- The pedal arms of a mini stepper are steel box tubes with an open, sawn heel end. This part closes it and covers the edges.
- Datum: the tube's end face.
- The tube is 40 × 20 mm outside with 3 mm corners, and 37 × 17 mm inside.
- Inward, a screw head takes up the tube from 30 mm on.
- Outward, the pedal's heel wall stands at least 17 mm away.
- No load, but it must stay in through the jolts of two million steps.
- It is pushed in by hand.
- Indoor use with dust and sweat. Two per stepper, so 200,000 a year.

A soft plug holds by its own squeeze and makes up for the tolerance of a raw tube, so it is moulded in TPE and needs no glue.

Its body is 37.6 × 17.6 mm, 0.3 mm a side larger than the bore. Only the first 3 mm have this full size. The next 9 mm taper by 3° a side, so the tip is smaller than the bore and finds its way in by hand. The body is hollow with walls of 1.5 to 2.2 mm, which lets them give and keeps the moulding even.

A 2 mm flange with the tube's own outline, 40 × 20 mm with 3 mm corners, covers the sawn edge without standing proud. At 12 mm deep the plug stays well clear of the screw.

The part in CadQuery (millimetres):

```python
"""Arm plug."""

import cadquery as cq

WALL = 1.5
BOX_R = 3
ARM_W = 40
ARM_H = 20
GRIP = 0.6  # how much larger the plug's body is than the tube's bore

w, h = ARM_W - 2 * WALL + GRIP, ARM_H - 2 * WALL + GRIP

plate = cq.Sketch().rect(ARM_W, ARM_H).vertices().fillet(BOX_R).reset()
plug = cq.Sketch().rect(w, h).vertices().fillet(BOX_R - WALL + GRIP / 2).reset()
pocket = cq.Sketch().rect(w - 4, h - 4).vertices().fillet(1).reset()

result = (
    cq.Workplane("XY")
    .placeSketch(plate)
    .extrude(-2)
    .union(cq.Workplane("XY").placeSketch(plug).extrude(3))
    .union(cq.Workplane("XY", origin=(0, 0, 3)).placeSketch(plug).extrude(9, taper=3))
    .cut(cq.Workplane("XY", origin=(0, 0, 12)).placeSketch(pocket).extrude(-12, taper=1))
)
```
